- Datum: the axis of a vertical M5 screw, where it meets a flat shelf. Inward means toward the box.
- Job: the screw draws this part down so that it holds a box lid shut by its lip.
- Lip: its flat top is 14 mm above the shelf and runs from 9.7 to 13.9 mm inward, where its bend begins. It is far wider than the shelf.
- Shelf: reaches 7.5 mm outward, 7.5 mm to the left and 27.5 mm to the right of the screw, seen from the box.
- Screw: 9.5 mm pan head, fitted and driven from above. Slackened by 2 mm it stays in its thread; this part must then lift and swing off the lip.
- Load: the lip pushes up with 50 N.
- Handled often, indoors. 1,000 a year.

Lip and shelf are 14 mm apart in height, which asks for a Z: laser cut from 2 mm S235, bent, and zinc plated because hands and screw would wear paint.

The web leans 15°. An upright web would put either the foot's bend under the screw head or the toe's bend on the lip. Leaning, the foot is flat from 4.84 mm inward, just past the head's 4.75 mm radius, and the head still passes the upper bend on its way down. The toe reaches 13.8 mm inward, 0.1 mm short of the lip's bend, and laps the lip by 4.1 mm.

The heel reaches 7 mm outward to react the lip's push. The moment, 50 N x 13.8 mm, gives 39 MPa across the 5.5 mm hole. That hole is about 2 mm from the bend, so it is drilled after bending. The 32 mm width lies within the shelf.

The part in CadQuery (millimetres):

```python
"""Clamp. The origin lies on the shelf at the middle of the clamp's width; the screw's axis is at x = -10. Y points outward, Z up."""

from math import cos, radians, tan
import cadquery as cq

CLEAR = {2.5: 2.9, 3: 3.4, 4: 4.5, 5: 5.5}  # clearance holes
T, BEND_R = 1.5, 1.5
PLATE = 2  # sheet thickness, bent to an inner radius of one thickness
LID_H = 15.5
LID_TOP = 110
LIP_Z = LID_TOP - LID_H + T
CLAMP_X = -10
CLAMP_Z = 82
CLAMP_L, CLAMP_HEEL, CLAMP_TOE, CLAMP_WEB, CLAMP_LEAN, CLAMP_R = 32, 7, 13.8, 5, 15, 3  # from the screw; the toe laps the lip by 4.1, and by 1.2 when tipped on a slack screw


rise = LIP_Z - CLAMP_Z
toe = rise + PLATE / 2


def web(z, side):
    """Y of the leaning web's face at height z, on the heel side (1) or the toe side (-1)."""
    lean = radians(CLAMP_LEAN)
    return -CLAMP_WEB + (z - toe) * tan(lean) + side * PLATE / 2 / cos(lean)


top, under = rise + PLATE, rise  # faces of the toe
outer = [(web(top, 1), top), (web(0, -1), 0)]
inner = [(web(PLATE, 1), PLATE), (web(under, -1), under)]
bend_r = PLATE * BEND_R / T


def bends(corners):
    """Selects the bend edges that run through two corners of the section."""
    a, b = [cq.selectors.NearestToPointSelector((0, y, z)) for y, z in corners]
    return a + b


clamp = (
    cq.Workplane("YZ")
    .polyline([
        (-CLAMP_TOE, top),
        outer[0],
        inner[0],
        (CLAMP_HEEL, PLATE),
        (CLAMP_HEEL, 0),
        outer[1],
        inner[1],
        (-CLAMP_TOE, under),
    ])
    .close()
    .extrude(CLAMP_L / 2, both=True)
)
clamp = clamp.edges("|X").edges(bends(inner)).fillet(bend_r)
clamp = clamp.edges("|X").edges(bends(outer)).fillet(bend_r + PLATE)
clamp = clamp.edges("|Z").fillet(CLAMP_R)
clamp = clamp.cut(cq.Workplane("XY").center(CLAMP_X, 0).circle(CLEAR[5] / 2).extrude(PLATE))

result = clamp
```
